The tip of a prosthetic thumb needs a soft, grippy end that covers tip, pulp and both sides, and loads a force sensor inside it. Heights are from the thumb's hinge; front is the gripping side.

- The nylon thumb ends at 39 mm with a section 16.4 mm wide and 15 mm deep, which this part continues.
- From there a core stands up to 52.2 mm: 9 mm wide and 8 mm deep, its front 3.3 mm behind the thumb's. From 44.5 mm its front bends back by 50° on a 4 mm radius.
- A film sensor, 0.3 mm thick, lies on that slope, its 7.6 mm disc centred 4 mm beyond the bend; its tail runs down the core's front.
- Up to 14 N on the sensor, from the index and middle fingertips together or from a key.
- Skin oil, sweat and dust.
- 150 a year.

Since rubber is wanted on the tip, the front and both sides, the part is a cap that slips over the core. It is NBR, moulded over a steel core in a two-plate mould that parts at the open rim.

The lowest 4 mm are a skirt that fits the nylon core closely and is bonded to it, with 0.5 mm left in front for the sensor's tail. Above the skirt the cavity stands 0.5 mm clear of the core, so the head can move and its load reaches the sensor. A puck, 4.6 mm across at its face, bridges that gap and rests on the middle of the disc. Only the roof stands further off, 0.9 mm above the core. The slope is 7.2 mm long and the disc reaches 7.8 mm, up to a height of 52.8 mm, so a roof with the same 0.5 mm, at 52.7 mm, would run 0.1 mm into the disc's upper edge. At 53.1 mm it clears that edge by 0.3 mm. The wider cavity is an undercut of about 0.45 mm a side, over which the rubber stretches off the mould's core.

Outside, the cap carries on the thumb's section and closes at 55.6 mm. The end is level across, so that two fingertips can land on it side by side.

The model, in build123d:

```python
"""Thumb pad. Rubber over the tip, the pulp and both flanks; a puck inside bears on the sensor."""

import functools
import math
from build123d import *

SENSOR_T = 0.3
PUCK_D = 4.6
CAP_Z, CAP_SKIRT, CAP_PLAY = 39.0, 4.0, 0.5  # the thumb's tip is a rubber cap, bonded by its skirt; its head rests on the sensor alone
CAP_HEADROOM = 0.9  # over the core's top, as the sensor's disc stands 0.6 above it
CORE_W, CORE_FRONT, CORE_BACK, CORE_KNEE, CORE_BEND_R, CORE_TOP = 9.0, -1.8, 6.2, 44.5, 4.0, 52.2
CORE_SLOPE, THUMB_SENSOR_AT = 50, 4.0  # the sensor faces between the tip and the pulp
THUMB_ROWS = [(-11, 10.4, -11.4, 14.4, 6, 5.5, 0.4), (2, 10.6, -11.6, 14.4, 6, 5.5, 0.4), (10, 10.4, -10.8, 14.4, 6, 5.5, 0.4), (17, 9.9, -9.8, 14, 5.8, 5.2, 0.4),
              (25, 9.1, -7.6, 12.8, 5.4, 4.6, 0.4), (32, 8.5, -5.8, 11.2, 5.4, 4.2, 0.4), (39, 8.2, -5.1, 9.9, 5.4, 4, 0.42), (48.7, 7.9, -4.5, 9.2, 5.4, 4, 0.46)]
THUMB_TIP_ROWS = [(51.5, 7.85, -3.9, 8.8, 5.6, 4.6, 0.46), (53.4, 7.6, -2.4, 8, 5.7, 5, 0.46), (54.7, 7.1, -0.3, 6.7, 5.6, 5.2, 0.46),
                  (55.4, 6.3, 1.7, 5, 5.3, 5.1, 0.46), (55.6, 5.4, 2.8, 3.8, 4.9, 4.9, 0.46)]  # level across, so that two fingers land on it
BOTTOM = (Align.CENTER, Align.CENTER, Align.MIN)


def turned(point, angle):
    """A (y, z) point turned about X."""
    c, s = math.cos(math.radians(angle)), math.sin(math.radians(angle))
    return point[0] * c - point[1] * s, point[0] * s + point[1] * c


def even(rows, count):
    """Rows at even steps, on curves that pass through the given ones and never overshoot them."""
    steps = [math.hypot(b[0] - a[0], max(abs(v - u) for u, v in zip(a[1:5], b[1:5]))) for a, b in zip(rows, rows[1:])]
    rates = [[(v - u) / h for u, v in zip(a, b)] for a, b, h in zip(rows, rows[1:], steps)]
    slopes = [rates[0], *([2 * p * q / (p + q) if p * q > 0 else 0 for p, q in zip(a, b)] for a, b in zip(rates, rates[1:])), rates[-1]]
    out = [rows[0]]
    for i in range(1, count - 1):
        s, k = i * sum(steps) / (count - 1), 0
        while k < len(steps) - 1 and s > steps[k]:
            s, k = s - steps[k], k + 1
        t, h = s / steps[k], steps[k]
        out.append([(1 + 2 * t) * (1 - t) ** 2 * a + t * (1 - t) ** 2 * h * p + t * t * (3 - 2 * t) * b + t * t * (t - 1) * h * q
                    for a, b, p, q in zip(rows[k], rows[k + 1], slopes[k], slopes[k + 1])])
    return out + [rows[-1]]


def faceted(z, half, y0, y1, front, back, soft):
    """A digit's section: flat front, back and sides, four slopes, and blended edges."""
    side = [(front, y0), (half, y0 + 0.26 * (y1 - y0)), (half, y1 - 0.33 * (y1 - y0)), (back, y1)]
    corners = [Vector(x, y, z) for x, y in side + [(-x, y) for x, y in side[::-1]]]
    edges = []
    for a, b, c in zip(corners[-1:] + corners, corners, corners[1:] + corners[:1]):
        edges += [Edge.make_line(a + (b - a) * soft, b + (a - b) * soft), Edge.make_bezier(b + (a - b) * soft, b, b + (c - b) * soft)]
    return Wire(edges)


def skin(section, rows, count):
    return Solid.make_loft([section(*row) for row in even(rows, count)])


def block(x, y, z, mode=Mode.ADD):
    """A box between pairs of limits, in the part being built."""
    with Locations((sum(x) / 2, sum(y) / 2, sum(z) / 2)):
        Box(abs(x[1] - x[0]), abs(y[1] - y[0]), abs(z[1] - z[0]), mode=mode)


def centred(width):
    return -width / 2, width / 2


def outline(*points, mode=Mode.ADD):
    """A polygon through the points as they lie, in the sketch being built."""
    area = sum(a[0] * b[1] - b[0] * a[1] for a, b in zip(points, points[1:] + points[:1]))
    Polygon(*(points if area > 0 else points[::-1]), align=None, mode=mode)


def pad_place(seat, tilt):
    """Z out of the pad, Y toward the digit's tip."""
    return Pos(0, *seat) * Rot(90 + tilt, 0, 0)


def on_core_slope(along, above=0.0):
    """A (y, z) point over the slope of the thumb's core, from where its bend ends."""
    y, z = turned((-CORE_BEND_R - above, along), -CORE_SLOPE)
    return CORE_FRONT + CORE_BEND_R + y, CORE_KNEE + z


THUMB_SENSOR = pad_place(on_core_slope(THUMB_SENSOR_AT), -CORE_SLOPE)


@functools.cache
def thumb_skin():
    return skin(faceted, THUMB_ROWS + THUMB_TIP_ROWS, 44)


def thumb_core(play, headroom, bottom):
    """The phalanx's end inside the cap: the sensor lies on its slope, and the tail runs round the bend and down its front."""
    front, back, top = CORE_FRONT - play, CORE_BACK + play, CORE_TOP + headroom
    with BuildPart() as core:
        with BuildSketch(Plane.YZ):
            with BuildLine():
                RadiusArc((front, CORE_KNEE), on_core_slope(0, play), CORE_BEND_R + play)
                Polyline(on_core_slope(0, play), on_core_slope(15, play), (15, bottom), (front, bottom), (front, CORE_KNEE))
            make_face()
            outline((front - 1, bottom), (back, bottom), (back, top - 1), (back - 1, top), (front - 1, top), mode=Mode.INTERSECT)
        extrude(amount=CORE_W / 2 + play, both=True)
    return core.part


with BuildPart() as cap:
    add(thumb_skin())
    split(bisect_by=Plane.XY.offset(CAP_Z), keep=Keep.TOP)
    add(thumb_core(CAP_PLAY, CAP_HEADROOM, CAP_Z + CAP_SKIRT), mode=Mode.SUBTRACT)
    block(centred(CORE_W + 0.1), (CORE_FRONT - CAP_PLAY, CORE_BACK + 0.05), (CAP_Z, CAP_Z + CAP_SKIRT), Mode.SUBTRACT)
    with Locations(THUMB_SENSOR * Pos(0, 0, SENSOR_T)):
        Cone(PUCK_D / 2, PUCK_D / 2 + CAP_PLAY, CAP_PLAY, align=BOTTOM)

result = cap.part
```
